- Insulates the underside of a metal hood over a hot roller.
- Datum: centre of the hood's roof, underside; x along the roller, y across.
- The roof is 209 x 76 inside. Its long edges turn down with an inside radius of 1.5.
- The roller, at 180 °C and up to 230 °C in a fault, turns 16.8 below the roof.
- At x −86.5, y 0 a sensor hangs through the roof, held by a nut 12 across flats.
- At x 90, y 0 a sprung thermal switch moves up and down. Its cap, 15 across, can rise to the roof, and two springs 5.5 across press on the roof at y ±12. It is put in from below, after the lining.
- Steam and spatter reach it; it is wiped with alcohol.
- It bears no load. 400 a year.

Silicone stands 230 °C and alcohol, and as a skinned closed-cell sponge it insulates and can be wiped. A flat pad with a plain outline is cut in one stroke by a steel-rule die, then glued up.

At 5 mm it leaves 11.8 above the roller. Taking 0.1 W/m K and 100 K across it, the pad passes about 0.015 x 100 x 0.1 / 0.005 = 30 W. Doubling it would halve that, but would leave under 7 above the roller.

It is 209 long, like the roof, but only 73 wide. That keeps its edges off the bend radius, where they would lift.

A 22 mm hole clears the sensor's nut, 13.9 over its corners, by 4 all round. The switch gets a notch, open at the end: 36 across, from x 78 outward. The springs pass with 3 to spare at each side and the cap with 4.5 on the inner side, so the pad can't rub on them and hold the switch off the roller.

The part in build123d (millimetres):

```python
"""Roof lining."""

from build123d import *

SHEET = 1.5
BARREL_L = 188
RUBBER_L = 158
SPAN = 105
HOOD_S = 38
LINING_T = 5
HOOD_L = 2 * SPAN - 1
CUTOUT_X = 90
CUTOUT_PITCH = 24
PROBE_X = -(BARREL_L + RUBBER_L) / 4
ROOF_LINING_W = 2 * (HOOD_S - SHEET)
PROBE_ROOM = 22
CUTOUT_ROOM = (HOOD_L - 2 * CUTOUT_X + 24, CUTOUT_PITCH + 12, 4)  # about the lining's end

with BuildPart() as lining:
    with BuildSketch():
        Rectangle(HOOD_L, ROOF_LINING_W)
        with Locations((HOOD_L / 2, 0)):
            RectangleRounded(*CUTOUT_ROOM, mode=Mode.SUBTRACT)
        with Locations((PROBE_X, 0)):
            Circle(PROBE_ROOM / 2, mode=Mode.SUBTRACT)
    extrude(amount=-LINING_T)

result = lining.part
```
